- Carries a guard bar above the top rail of a magazine wall.
- Datum: middle of the rail's top face. The rail is a tube 50 mm wide, flat for 19 mm either side of the datum.
- The bar is a 60 mm square tube. Its underside is 52 mm above the rail, and its middle lies 8 mm further out than the rail's.
- Worst load: a pallet pushes the bar outward with 1 kN right at one lug, 82 mm above the rail.
- The bar is also slung when the magazine is lifted in, with about 1.1 kN at each sling.
- Dry indoor air. Quantity: 200 a year.

Sideways bending decides this piece. A push of 1 kN at 82 mm makes 82 N m at the rail. A plate 80 mm long and 10 mm thick sees 61 MPa there. At 5 mm it would see 246 MPa, past the yield of S235.

So it is a plain rectangle of 10 mm S235, 80 x 52 mm, laser-cut and set on edge along the rail. The height is the gap itself. Centred on the rail, its thickness lies within the flats of both tubes, so there is room for a fillet weld on both faces, above and below. The sling's pull, 8 mm off the plate's middle, makes only about 8 MPa.

The model, in FreeCAD:

```python
"""Bar lug, about its own middle, which stands 26 mm above the datum. X runs along the rail, Y up and Z across the rail."""

import FreeCAD as App
import Part
from FreeCAD import Vector

PLATE_T = 10
TOP_BAR = (60, 60, 3)
WALL_TOP = 2200
TOP_BAR_Z = 2282
BAR_LUG = (80, TOP_BAR_Z - TOP_BAR[1] / 2 - WALL_TOP)
outline = BAR_LUG
thickness = PLATE_T
corner = 2

plate = Part.makeBox(
    outline[0], outline[1], thickness,
    Vector(-outline[0] / 2, -outline[1] / 2, -thickness / 2),
)
upright = [e for e in plate.Edges if abs(e.Vertexes[0].Z - e.Vertexes[1].Z) > thickness / 2]

result = plate.makeFillet(corner, upright)
Part.show(result)
```
